- Job: the swivel at the near end of a steering wheel's pin, under a toy car's nose. The pin spins in it while it swings through 30 degrees.
- Datum: where the swivel's axis crosses the pin's; heights count toward the floor.
- The pin is 2 mm steel, square to the swivel. Its end lies 1.3 mm behind the axis, and the wheel's hub starts 11.2 mm in front of it.
- Above: a retainer's face at -3.25, with a 3.44 mm socket up to -9.6. A 0.3 mm chamfer widens the socket's mouth to 4.04 mm.
- Below: the shell's seat at +2.6, with a 3.4 mm hole to +3.95.
- Loads from the pin: 42 N toward the retainer when a child leans on the nose, or 45 N toward the shell when the wheel is dragged sideways.
- It runs dry, with household dust. One per car, 100,000 a year.

A plain spigoted post does it: 4.6 mm thick round the pin, with 3.2 mm spigots above and below. The upper spigot is 6 mm long and keeps the swivel upright, because the shell's hole leaves room for little more than 1 mm of engagement on the other side.

The pin runs in a blind 2.15 mm bore. The post alone would give it too short a bearing, so a nose reaches 4.2 mm along the pin and makes the bore 5.6 mm long. Under 45 N that is 45 / (2 × 5.5) = 4.1 MPa on the pin's 5.5 mm. The shoulder on the retainer sees about 11 MPa, and it only swivels.

I mould it in PA6, which runs dry on steel. The mould parts through the swivel's axis and one core pin forms the bore, so no slide is needed. The spigots' ends are chamfered 0.3 mm to find their holes.

The part in build123d (millimetres):

```python
"""Fifth-wheel carrier. The swivel in which the near end of the fifth wheel's pin runs; z is the swivel's axis and y the pin's"""

from math import radians, tan
from build123d import *

WALL = 1.6
DRAFT = 1.0
FINE_DRAFT = 0.6  # post's default; the nose takes DRAFT instead, and the bore is straight
TURRET_TOP = 48
PIN_Z = 43
PIN_RUN = 2.15
FIFTH_PIN_BACK = 1.3
CARRIER_R, CARRIER_NOSE, SPIGOT_R, SPIGOT_LENGTH, CARRIER_FOOT = 2.3, 4.2, 1.6, 6, 3.2


def lean(height, angle=DRAFT):
    return abs(height) * tan(radians(angle))


def post(at, radius, z0, z1, draft=FINE_DRAFT):
    """A round boss or core that has its radius at z0; it narrows toward z1, or widens with a negative draft."""
    plane = Plane((at[0], at[1], z0), x_dir=(1, 0, 0), z_dir=(0, 0, z1 - z0))
    if not draft:
        return Solid.make_cylinder(radius, abs(z1 - z0), plane)
    return Solid.make_cone(radius, radius - lean(z1 - z0, draft), abs(z1 - z0), plane)


with BuildPart() as carrier:
    with BuildSketch(Plane.XZ):
        top, foot = TURRET_TOP - WALL - PIN_Z + 0.25, -CARRIER_FOOT - SPIGOT_LENGTH
        Polygon((0, foot), (SPIGOT_R - 0.3, foot), (SPIGOT_R, foot + 0.3), (SPIGOT_R, -CARRIER_FOOT), (CARRIER_R, -CARRIER_FOOT),
                (CARRIER_R, CARRIER_R),
                (SPIGOT_R, CARRIER_R), (SPIGOT_R, top - 0.3), (SPIGOT_R - 0.3, top), (0, top), align=None)
    revolve(axis=Axis.Z)
    with Locations(Rot(-90, 0, 0)):
        add(post((0, 0), CARRIER_R - 0.2, 0, CARRIER_NOSE, DRAFT))
        add(post((0, 0), PIN_RUN / 2, -FIFTH_PIN_BACK - 0.1, CARRIER_NOSE + 1, 0), mode=Mode.SUBTRACT)

result = carrier.part
```
